This board carries the electronics of a 27 g quadcopter and is also its airframe. Sizes are from its centre; the front is -y.

- Four motor mounts slide on at 45° to the axes. Each grips an arm 3 mm wide and 1.6 mm thick, stops on its end at 40 mm, and has a detent of 1 mm radius on each side at 37.25 mm, standing 0.1 mm into the arm's edge. From 25.2 to 22.5 mm its cheeks fit an arm that widens on 27 mm radii from 28.5 mm inward.
- Two feet under each mount, 51.3 mm out along the arm, can together push up with 7.5 N. The mount's innermost bearing on the arm's top is at 28 mm.
- Two rows of ten 0.5 mm square pins pass through at x = ±11 mm, 2 mm pitch. Their sockets' solder tails reach x = ±12.9 mm.
- Each arm takes a motor socket with two 0.32 mm square pins, 17.7 mm out and 1.25 mm apart across the arm.
- Two battery wires are soldered in at (-6.6, 13.05) and (-8.6, 13.5).
- A 3.2 x 1.6 mm antenna lies lengthwise at y = -16.2 mm, ahead of the main copper.
- 10,000 a year, for indoor use.

The electronics need a circuit board anyway, so FR4 carries the loads too. It is routed to shape, which needs no tooling.

The feet's push bends the arm most near the mount's innermost bearing: 7.5 N x 23.3 mm / 1.28 mm³ is about 137 MPa, under half of what FR4 bears along its weave. The weave follows the panel's edges, so the board must lie turned by 45° on its panel to bring all four arms along it; laid square, the arms would run on the bias, where FR4 is much weaker. Further in, arcs of 27 mm radius widen the arm, at first about as fast as the moment grows and then faster. The same arcs bring the edge to 13.3 mm from the centre at the sides, just outside the solder tails at 12.9 mm.

Each arm's end has 0.4 mm chamfers to start it in the mount. The notches for the detents are 0.35 mm deep at 37 mm, a little inboard of the detents, so these sit just short of the notch's outer flank and keep the mount from sliding off.

Pin holes are 0.9 mm, since a 0.5 mm square pin measures 0.71 mm across its corners. The antenna gets a tab 2.2 mm wide that ends at 18.6 mm. An eye with a 1.8 mm hole stands out on each side.

CAD program (FreeCAD, mm):

```python
"""Frame board."""

import math
import FreeCAD as App
import Part
from FreeCAD import Vector

ARM_ANGLES = (225, 135, 45, 315)
FRAME_T = 1.6
ARM_W, ARM_END, ARM_LEAD_IN = 3, 40, 0.4
NOTCH_AT, NOTCH_R, NOTCH_DEPTH = 37, 1, 0.35  # one in each edge of an arm, for the mount's detents
WAIST_R = 27  # the arcs that join the arms
NOSE_W, NOSE_END, NOSE_R, NOSE_BLEND = 2.2, 18.6, 0.8, 2.4  # antenna tab
EYE_X, EYE_D, EYE_HOLE, EYE_BLEND = 14.9, 3.3, 1.8, 1
ROW_X, PINS, PIN_PITCH = 11, 10, 2
PIN_HOLE = 0.9
PIGTAIL_HOLES, PIGTAIL_HOLE = ((-6.6, 13.05), (-8.6, 13.5)), 0.9  # plus, minus
LEAD_PITCH = 1.25
JACK_AT = 17.7
JACK_HOLE = 0.5

Z = Vector(0, 0, 1)


def pin_places(x=0):
    return [(x, (n - (PINS - 1) / 2) * PIN_PITCH) for n in range(PINS)]


def on_arm(angle, along, across=0):
    """A point of the plan, given along an arm and across it."""
    c, s = math.cos(math.radians(angle)), math.sin(math.radians(angle))
    return along * c - across * s, along * s + across * c


def upright_edges(shape):
    """The edges that run through the thickness of the board."""
    return [e for e in shape.Edges if abs(e.CenterOfMass.z - FRAME_T / 2) < 0.01]


def cross(width, waist):
    """Four arms along x and y, joined by arcs."""
    plan = Part.makeBox(2 * ARM_END, width, FRAME_T, Vector(-ARM_END, -width / 2, 0))
    plan = plan.fuse(Part.makeBox(width, 2 * ARM_END, FRAME_T, Vector(-width / 2, -ARM_END, 0))).removeSplitter()
    corners = [e for e in upright_edges(plan) if abs(e.CenterOfMass.x) + abs(e.CenterOfMass.y) < 2 * width]
    return plan.makeFillet(waist, corners)


def notch(angle, side):
    at = Vector(*on_arm(angle, NOTCH_AT, side * (ARM_W / 2 - NOTCH_DEPTH + NOTCH_R)), 0)
    # turned with the arm, so that the cylinder's seam stays out of the notch
    return Part.makeCylinder(NOTCH_R, FRAME_T, at).rotated(at, Z, angle)


def slot(length, width):
    """A slot along x, with its length between the centres of its ends."""
    x, r = length / 2, width / 2
    edges = [
        Part.LineSegment(Vector(-x, -r, 0), Vector(x, -r, 0)).toShape(),
        Part.Arc(Vector(x, -r, 0), Vector(x + r, 0, 0), Vector(x, r, 0)).toShape(),
        Part.LineSegment(Vector(x, r, 0), Vector(-x, r, 0)).toShape(),
        Part.Arc(Vector(-x, r, 0), Vector(-x - r, 0, 0), Vector(-x, -r, 0)).toShape(),
    ]
    return Part.Face(Part.Wire(edges)).extrude(Vector(0, 0, FRAME_T))


def frame():
    plan = cross(ARM_W, WAIST_R).rotated(Vector(0, 0, 0), Z, 45)
    tips = [e for e in upright_edges(plan) if math.hypot(e.CenterOfMass.x, e.CenterOfMass.y) > ARM_END]
    plan = plan.makeChamfer(ARM_LEAD_IN, tips)
    plan = plan.cut([notch(a, side) for a in ARM_ANGLES for side in (-1, 1)])

    nose = Part.makeBox(NOSE_W, NOSE_END, FRAME_T, Vector(-NOSE_W / 2, -NOSE_END, 0))
    nose = nose.makeFillet(NOSE_R, upright_edges(nose))
    plan = plan.fuse(nose).removeSplitter()
    sides = [e for e in upright_edges(plan)
             if abs(abs(e.CenterOfMass.x) - NOSE_W / 2) < 0.01 and -ARM_END / 2 < e.CenterOfMass.y]
    sides.sort(key=lambda e: e.CenterOfMass.y)
    plan = plan.makeFillet(NOSE_BLEND, sides[-2:])

    plan = plan.fuse(slot(2 * EYE_X, EYE_D)).removeSplitter()
    necks = [e for e in upright_edges(plan)
             if abs(abs(e.CenterOfMass.y) - EYE_D / 2) < 0.01 and abs(e.CenterOfMass.x) < EYE_X - 0.1]
    return plan.makeFillet(EYE_BLEND, necks)


def holes(places, diameter):
    return [Part.makeCylinder(diameter / 2, FRAME_T, Vector(x, y, 0)) for x, y in places]


board = frame().cut(
    holes([(-EYE_X, 0), (EYE_X, 0)], EYE_HOLE)
    + holes(pin_places(-ROW_X) + pin_places(ROW_X), PIN_HOLE)
    + holes([on_arm(a, JACK_AT, side * LEAD_PITCH / 2) for a in ARM_ANGLES for side in (-1, 1)], JACK_HOLE)
    + holes(PIGTAIL_HOLES, PIGTAIL_HOLE)
)

result = board
Part.show(result)
```
